This part closes the underside of a thin pocket joystick and carries away the heat of its coils. Take the centre of the base as datum, x to the right and y to the rear.

- The layers above are 70 x 75 mm and are stacked on two 3 mm dowels at (2.9, ±17.3).
- A circuit board with three pairs of coils lies over it, on an insulating tape. Each pair gives off 0.59 W for long periods, in three places 120° apart.
- A socket shell, 8.94 mm wide, comes down level with the underside. It is centred on x = -21 and runs 7.35 mm in from the rear edge.

At most 0.15 mm of height is free, tape included. The part lies on a desk or in the palm, and hot spots are not allowed. It must come off for repairs to the board. We need 100 a year.

Heat decides the material. Three small sources have to be spread over the whole underside within 0.15 mm of height, so the part is aluminium 1050-H14, nearly pure and a good conductor. I use 0.1 mm foil, which leaves 0.05 mm for the tape and weighs only 1.4 g.

The outline follows the 70 x 75 mm base. Two 3 mm holes take the stacking dowels. The socket's shell reaches the underside, so the rear edge has a notch 9.24 mm wide and 7.5 mm deep, 0.15 mm clear of the shell on three sides.

There are no folds or screw holes. A flat sheet can be held by peelable adhesive and taken off for service. A laser cuts it without a tool, which suits a hundred a year, and black anodising protects the face that is handled.

CAD program (FreeCAD, mm):

```python
"""Bottom sheet. Aluminium, which spreads the coils' heat over the whole underside."""

import FreeCAD as App
import Part
from FreeCAD import Vector

RUN = 0.3
BASE_X, BASE_Y = 70, 75
BOTTOM_T = 0.1
DOWEL_D, DOWEL_X, DOWEL_Y = 3, 2.9, 17.3
DOWELS = [(DOWEL_X, DOWEL_Y), (DOWEL_X, -DOWEL_Y)]
LOGIC_AT = (-21, 20)
SOCKET_AT = (LOGIC_AT[0], BASE_Y / 2)  # its mouth is flush with the base's rear edge, so that any plug goes fully home
SOCKET_W = 8.94
SOCKET_L = 7.35


def socket_notch(thickness, margin=RUN / 2, radius=RUN / 2):
    """Room for the socket's shell, in the rear edge of every layer under the cover."""
    width = SOCKET_W + 2 * margin
    length = 2 * (SOCKET_L + margin)
    corner = Vector(SOCKET_AT[0] - width / 2, SOCKET_AT[1] - length / 2, 0)
    notch = Part.makeBox(width, length, thickness, corner)
    upright = [e for e in notch.Edges if e.BoundBox.ZLength > thickness / 2]
    return notch.makeFillet(radius, upright)


def base_layer(thickness, *openings):
    """A sheet of the base, with the two holes by which the layers are stacked on dowels."""
    layer = Part.makeBox(BASE_X, BASE_Y, thickness, Vector(-BASE_X / 2, -BASE_Y / 2, 0))
    for x, y in DOWELS:
        layer = layer.cut(Part.makeCylinder(DOWEL_D / 2, thickness, Vector(x, y, 0)))
    for opening in openings:
        layer = layer.cut(opening)
    return layer


result = base_layer(BOTTOM_T, socket_notch(BOTTOM_T))
Part.show(result)
```
